The crank of this fishing reel fits on either side, and a cap closes the port that is left free. Both ports have an M10 x 0.75 thread, 7 mm deep from a flat rim 14 mm across; at the bottom lies a ball bearing whose inner ring turns and must not be touched. Anglers change sides at the water with wet fingers and no tools, and the cap has to keep out splashes. The yearly need is 100,000.

Fingers have to turn it, so the cap gets a dome 5.8 mm high with 14 flutes round its side. The flutes lean with the dome's slope. A 13.2 mm shoulder seats on the port's 14 mm rim and covers the thread against splashes.

The threaded neck is 6.6 mm long in a 7 mm port, so it stops 0.4 mm short of the bearing. A groove under the shoulder lets the cap screw right down.

It carries no load, so it is ABS, moulded hollow to keep the walls even; the top is 1.8 mm thick. The thread and the groove are turned afterwards, which lets the mould open straight.

The model, in FreeCAD:

```python
"""Port cap. Screws into the free port by its flutes, M10 x 0.75; the threads are cut, not moulded"""

import FreeCAD as App
import Part
from FreeCAD import Vector

PORT_D = 10
PORT_L = 7
CAP_THREAD = PORT_L - 0.4

CAP_NECK = [(3.4, -CAP_THREAD), (PORT_D / 2 - 0.4, -CAP_THREAD), (PORT_D / 2, 0.4 - CAP_THREAD), (PORT_D / 2, -1.2), (4.5, -1.2), (4.5, 0)]
CAP_DOME = [(6.6, 0), (6.5, 1), (5.6, 1.3), (4.9, 5.8), (0, 5.8), (0, 4), (3.1, 4), (3.3, 0)]

points = [Vector(r, 0, z) for r, z in CAP_NECK + CAP_DOME]
profile = Part.Face(Part.makePolygon(points + points[:1]))
cap = profile.revolve(Vector(0, 0, 0), Vector(0, 0, 1), 360)
top = max(cap.Faces, key=lambda face: face.CenterOfMass.z)
cap = cap.makeFillet(0.8, top.Edges)

flute = Part.makeCylinder(0.7, 5).rotated(Vector(0, 0, 0), Vector(0, 1, 0), -9)
flute = flute.translated(Vector(5.8, 0, 1.6))
flutes = [flute.rotated(Vector(0, 0, 0), Vector(0, 0, 1), i * 360 / 14) for i in range(14)]

result = cap.cut(flutes)
Part.show(result)
```
